- Sets the air gap of a holding brake in a servo motor. The fitter measures each motor and picks the thickness that gives 0.2 mm.
- Spread to be made up: 0.1 to 0.9 mm, to within 0.05 mm.
- Datum: motor axis, y up.
- It lies between the brake body, 49.96 mm across with a 28 mm bore, and the 2.5 mm floor of a 50 mm recess in an aluminium wall.
- Three M3 screws pass through on a 42 mm circle, at 90°, 210° and 330°, and clamp the brake to the wall.
- The brake's socket passes through too: 3.8 mm radially, 7 mm across, its middle 20.6 mm from the axis at 70°.
- A bearing seat in the recess's middle opens to 27 mm and must stay free.
- Brake torque 4.5 N m. One fitted to each of 4,000 motors a year.

The part is flat and needed in many thicknesses, each in modest numbers. One laser program cuts them all from stainless 304 shim stock, in steps of 0.05 mm; 0.5 mm is the middle of the range.

Small washers under the screws would set the gap as well, but the brake would then stand on three loose pieces, and one of the wrong thickness would tilt it and leave the gap uneven. A wide ring, 49.8 mm outside and 33 mm inside, backs the wall all round each screw. It drops into the 50 mm recess and leaves the bearing seat open.

The screw holes are 3.4 mm. The socket's window has 0.25 mm of play on each side, so the socket itself turns the shim to its place and the holes line up. The narrowest web, between window and nearest screw hole, is 1.7 mm.

CAD program (CadQuery, mm):

```python
"""Brake shim. Sets the brake's gap, and backs the bearing wall under each of the brake's screws."""

import math
import cadquery as cq

M3_CLEAR = 3.4
BRAKE_SOCKET = (3.8, 7, 8.5)
BRAKE_SHIM = (49.8, 33, 0.5)  # under the brake body and round its screws: outside, bore, thickness; chosen from 0.1 to 0.9, in steps of 0.05, to set the gap
SHIM_WINDOW_PLAY = 0.25  # the brake's socket clocks the shim
BRAKE_PCD = 42
BRAKE_SCREW_TURN = 90
BRAKE_SOCKET_X, BRAKE_SOCKET_TURN = 18.7, 70


def polar(r, turn):
    return (r * math.cos(math.radians(turn)), r * math.sin(math.radians(turn)))


BRAKE_SCREWS = [polar(BRAKE_PCD / 2, BRAKE_SCREW_TURN + 120 * k) for k in range(3)]

outside, bore, thick = BRAKE_SHIM
window = (
    cq.Workplane("XY")
    .box(BRAKE_SOCKET[0] + 2 * SHIM_WINDOW_PLAY, BRAKE_SOCKET[1] + 2 * SHIM_WINDOW_PLAY, thick, centered=(True, True, False))
    .edges("|Z")
    .fillet(2 * SHIM_WINDOW_PLAY)
    .translate((BRAKE_SOCKET_X + BRAKE_SOCKET[0] / 2, 0, 0))
    .rotate((0, 0, 0), (0, 0, 1), BRAKE_SOCKET_TURN)
)
shim = (
    cq.Workplane("XY")
    .circle(outside / 2)
    .circle(bore / 2)
    .pushPoints(BRAKE_SCREWS)
    .circle(M3_CLEAR / 2)
    .extrude(thick)
    .cut(window)
)

result = shim
```
